A small camera drone needs a panel to close the front of its plastic body; it is the first thing a buyer sees, so a blank plate won't do, and it carries only finger loads, outdoors at 0 to 40 °C. The opening is 58 mm wide and 16 mm high over its walls, with the skin raised 0.5 mm more across the middle 26 mm of the top and bevelled down to nothing at 30 mm. The walls are 1.1 mm thick, 1 mm at the bottom, and end on a cylindrical face of 69.5 mm radius whose axis leans 22° forward at the top; within 20.2 mm of the centreline the body has no lower wall. Measured from the opening's lowest edge, a lamp lens sits on the centreline 3.4 mm up, a bar 6.9 x 1.2 mm and 1 mm long with a flange 8.6 x 1.2 mm behind it, fitted from the rear, and 60,000 panels are needed a year.

The panel has to continue the body's skin, find its own place in the opening and hold the lamp. I mould it in PC-ABS and glue it in. The rim is 1.5 mm thick and lies on the walls' ends. Inside it a spigot reaches 0.7 mm further back, set in 1.35 mm from the outline, which leaves 0.25 mm to the 1.1 mm walls along the sides and the top.

In two places a simpler outline would miss the skin. Across the raised middle of the top a plain curve would stop 0.5 mm short, so rim and spigot rise by 0.5 mm there, with the same bevels. At the two lower outer corners the body is rounder than a pair of straight bevels: with those the rim would stand up to 0.4 mm proud, and the spigot would run up to 0.15 mm into the wall. Both follow the body's curve there, the rim flush with the skin and the spigot at least 0.25 mm clear of the wall.

A honeycomb gives the face its pattern. Its ground lies 0.9 mm deep, the cells stand 0.35 mm above that, and 1.3 mm of plastic remains behind. The cells' sides run straight fore and aft, so the mould opens forward without slides. Two corner pockets are 0.7 mm deep.

The lower edge steps up in the middle, except for a tab round the lamp. Its window is 7 x 1.3 mm and widens to 8.7 mm at the back for the lens's flange.

The model, in CadQuery:

```python
"""Nose panel, in millimetres: x toward the aircraft's left, the nose toward -y, z up.

The opening's lowest edge lies at z = 37.4. The body's upper and lower shells meet at the seam, z = 43.
"""

import math
import cadquery as cq

SIDE_WALL = 1.1
SEAM = 43
BAY_ROOF = 37.4
BAY_HALF = 20.2
BODY = [(-90, 25.4, 52.4, 3.8), (-81, 27.7, 53.8, 3.8), (-74, 28.8, 54.8, 3.8), (-62, 30.1, 56.5, 4), (-47, 31.2, 58.2, 4.5),
        (-32, 32, 59.5, 4.5), (-26, 31.2, 59.9, 4.4), (-21, 28.8, 60.2, 4.2), (-15, 25.6, 60.5, 4), (-10, 23.5, 60.7, 3.9),
        (-3, 22.4, 60.9, 3.8), (10, 22.4, 61, 3.8), (22, 22.4, 60.7, 3.8), (35, 22.4, 59.7, 3.8), (49, 22.4, 58, 3.8), (60, 21.8, 56.4, 3.8)]
NOSE_FOOT, NOSE_LEAN, NOSE_R, NOSE_PANEL = (-79.3, 37.6), 22, 71, 1.5
NOSE_RISE = 0.5  # of the skin across the middle of the top
NOSE_BAND = [(11, 54.35), (17, 52.7), (17, 48)]  # x and z; its slope is the raised skin's bevel, from x = 13 down to x = 15
NOSE_CORNER = [(0.23, 41), (0.4, 40), (0.96, 38.95), (2.02, 38.07), (3.23, 37.4)]  # the body's curve at the lower corner: distance in from the side, and z
HEX_PITCH, HEX_GROOVE, HEX_HEIGHT, GRILLE_DEPTH = (2.95, 2.5), 0.45, 0.35, 0.9
NOSE_POCKET, NOSE_POCKET_DEPTH, NOSE_BEVEL = [(25.9, 44.9), (18.6, 42.5), (21.3, 39), (26.3, 39)], 0.7, 0.9
NOSE_LAMP = (7, 1.3)
NOSE_LAMP_Z = 40.8
LAMP_FLANGE = 0.8


def blend(rows, s):
    """The row at s, on smooth curves through rows that never overshoot them."""
    rates = [[(v - u) / (b[0] - a[0]) for u, v in zip(a[1:], b[1:])] for a, b in zip(rows, rows[1:])]
    slopes = [rates[0], *([2 * p * q / (p + q) if p * q > 0 else 0 for p, q in zip(a, b)] for a, b in zip(rates, rates[1:])), rates[-1]]
    k = max(min(sum(r[0] <= s for r in rows) - 1, len(rows) - 2), 0)
    h = rows[k + 1][0] - rows[k][0]
    t = (s - rows[k][0]) / h
    return [(1 + 2 * t) * (1 - t) ** 2 * a + t * (1 - t) ** 2 * h * p + t * t * (3 - 2 * t) * b + t * t * (t - 1) * h * q
            for a, b, p, q in zip(rows[k][1:], rows[k + 1][1:], slopes[k], slopes[k + 1])]


def spread(a, b, count):
    return [a + (b - a) * k / (count - 1) for k in range(count)]


def lean(height, degrees):
    return height * math.tan(math.radians(degrees))


def whole(half):
    """A symmetric outline from its +x half."""
    return [*half, *((-x, *rest) for x, *rest in reversed(half) if x)]


def grown(points, by):
    """A polygon with each side moved outward."""
    turn = math.copysign(1, sum(a[0] * b[1] - b[0] * a[1] for a, b in zip(points, points[1:] + points[:1])))
    out = []
    for a, b, c in zip(points[-1:] + points[:-1], points, points[1:] + points[:1]):
        m, n = (cq.Vector(q[1] - p[1], p[0] - q[0]).normalized() * turn for p, q in ((a, b), (b, c)))
        shift = (m + n) * (by / (1 + m.dot(n)))
        out.append((b[0] + shift.x, b[1] + shift.y))
    return out


def curve(points):
    return cq.Edge.makeSpline([cq.Vector(p) for p in points], parameters=list(range(len(points))))


def half_width(y, inset):
    slope = blend(BODY, y + 0.5)[0] - blend(BODY, y - 0.5)[0]
    return blend(BODY, y)[0] - inset * math.hypot(1, slope)


def arch(y, inset=0.0, rise=0.0, count=21):
    """Points of the upper skin across y, from a little under the seam on the left to the same on the right."""
    a, (_, crown, n), foot = half_width(y, inset), blend(BODY, y), SEAM - 2
    fine = []
    for t in spread(0, math.pi, 601):
        z = foot + (crown + rise - inset - foot) * round(math.sin(t), 12) ** (2 / n)
        fine.append(cq.Vector((a - lean(z - SEAM, 1.5)) * math.copysign(abs(round(math.cos(t), 12)) ** (2 / n), math.cos(t)), y, z))
    run = [0]
    for p, q in zip(fine, fine[1:]):
        run.append(run[-1] + (q - p).Length)
    points = []
    for s in spread(0, run[-1], count):
        k = min(sum(r <= s for r in run), len(run) - 1)
        points.append(fine[k - 1] + (fine[k] - fine[k - 1]) * ((s - run[k - 1]) / (run[k] - run[k - 1])))
    return points


def behind_nose(depth):
    """What lies deeper than this behind the nose's leaning, curved face."""
    up = cq.Vector(0, -math.sin(math.radians(NOSE_LEAN)), math.cos(math.radians(NOSE_LEAN)))
    centre = cq.Vector(0, *NOSE_FOOT) + cq.Vector(0, up.z, -up.y) * NOSE_R
    return cq.Workplane(cq.Plane(centre - up * 70, (1, 0, 0), up)).circle(NOSE_R - depth).extrude(120)


def nose_y(x, z, depth=0.0):
    tilt = math.radians(NOSE_LEAN)
    return NOSE_FOOT[0] - (z - NOSE_FOOT[1]) * math.tan(tilt) + (NOSE_R - math.sqrt((NOSE_R - depth) ** 2 - x * x)) / math.cos(tilt)


def nose_outline(inset, rise=0.0):
    """The nose's outline, seen from the front, where the shells end."""
    points = []
    for k in range(21):
        p = arch(-80, inset, rise)[k]
        for _ in range(3):
            p = arch(nose_y(p.x, p.z, NOSE_PANEL), inset, rise)[k]
        points.append((p.x, p.z))
    return points


def nose_plate(inset, y0, y1, rise=0.0):
    """The panel's outline with its round corners, chin and tab, drawn out along y."""
    top = nose_outline(inset, rise)
    x = top[0][0]
    low = BAY_ROOF + inset
    corner = [(x - inward, z + inset) for inward, z in NOSE_CORNER]
    top[0], top[-1] = whole(corner[:1])
    chin = [*corner[1:], (BAY_HALF + inset, low), (15.8 + 0.5 * inset, 40.8 + inset), (5.6, 40.8 + inset), (4.3, 39.1 + inset)]

    def loop(y):
        bow = [(px, y, pz) for px, pz in top]
        under = [bow[0], *((px, y, pz) for px, pz in whole(chin)), bow[-1]]
        n = len(NOSE_CORNER)
        straight = under[n - 1:1 - n]
        lines = [cq.Edge.makeLine(cq.Vector(a), cq.Vector(b)) for a, b in zip(straight, straight[1:])]
        return cq.Wire.assembleEdges([curve(bow), curve(under[:n]), *lines, curve(under[-n:])])

    return cq.Solid.makeLoft([loop(y0), loop(y1)], True)


def nose_block(inset):
    """The plate, and over its middle a higher one, kept between the bevels of the raised skin."""
    band = cq.Workplane("XZ", origin=(0, -89, 0)).polyline([(x, z - inset) for x, z in whole(NOSE_BAND)]).close().extrude(-22)
    raised = nose_plate(inset, -90, -66, rise=NOSE_RISE).intersect(band.val())
    return cq.Workplane(obj=nose_plate(inset, -90, -66).fuse(raised))


def grille_field(inset):
    """The outline of the honeycomb field in x and z: its bow and its three straight sides."""
    bow = whole([(26.3 - 1.4 * inset, 46.5 + 0.4 * inset), (24.6 - 0.7 * inset, 49 - 0.6 * inset), (20.5, 50.7 - inset), (11, 51.6 - inset), (0, 51.8 - inset)])
    return [bow, *straight_runs([bow[-1], (-15.9, 43.2 + inset), (15.9, 43.2 + inset), bow[0]])]


def corner_pocket(inset):
    """The outline of the pocket in the panel's left corner."""
    corners = grown(NOSE_POCKET, -inset)
    return straight_runs([*corners, corners[0]])


def straight_runs(corners):
    return [list(zip(spread(a[0], b[0], 5), spread(a[1], b[1], 5))) for a, b in zip(corners, corners[1:])]


def nose_recess(outline):
    """A plug whose bevel runs from an outline on the nose's face down to the honeycomb's ground."""
    stations = (-0.1, lambda x, z: -95), (-0.1, lambda x, z: nose_y(x, z, -0.1)), (NOSE_BEVEL, lambda x, z: nose_y(x, z, GRILLE_DEPTH + 0.1)), (NOSE_BEVEL, lambda x, z: -70)
    loops = [cq.Wire.assembleEdges([curve([(x, y(x, z), z) for x, z in run]) for run in outline(inset)]) for inset, y in stations]
    return cq.Workplane(obj=cq.Solid.makeLoft(loops, True))


NOSE_LAMP_Y = nose_y(0, NOSE_LAMP_Z) + 1.1


def nose_lamp_window(wider=0.0, front=-90):
    return (
        cq.Workplane("XY")
        .box(NOSE_LAMP[0] + 2 * wider, -70 - front, NOSE_LAMP[1], centered=(True, False, True))
        .translate((0, front, NOSE_LAMP_Z))
    )


def make_nose_panel():
    dx, dz = HEX_PITCH
    a, h = dx * 2 / 3 - HEX_GROOVE * 0.6, (dz - HEX_GROOVE) / 2
    cell = [(a, 0), (a / 2, h), (-a / 2, h), (-a, 0), (-a / 2, -h), (a / 2, -h), (a, 0)]
    spots = [(i * dx, 44.3 + (j + i % 2 / 2) * dz) for i in range(-8, 9) for j in range(-1, 4)]
    comb = (
        cq.Workplane("XZ", origin=(0, -92, 0))
        .placeSketch(cq.Sketch().push(spots).polygon(cell))
        .extrude(-22)
        .intersect(behind_nose(GRILLE_DEPTH - HEX_HEIGHT))
    )
    field = nose_recess(grille_field).cut(behind_nose(GRILLE_DEPTH)).cut(comb)
    pockets = nose_recess(corner_pocket).cut(behind_nose(NOSE_POCKET_DEPTH)).mirror("YZ", union=True)
    spigot = nose_block(SIDE_WALL + 0.25).intersect(behind_nose(1)).cut(behind_nose(NOSE_PANEL + 0.7))
    return (
        nose_block(0)
        .intersect(behind_nose(0))
        .cut(behind_nose(NOSE_PANEL))
        .union(spigot)  # the spigot that enters the shells
        .cut(field)
        .cut(pockets)
        .cut(nose_lamp_window())
        .cut(nose_lamp_window(LAMP_FLANGE + 0.05, NOSE_LAMP_Y))
    )


result = make_nose_panel()
```
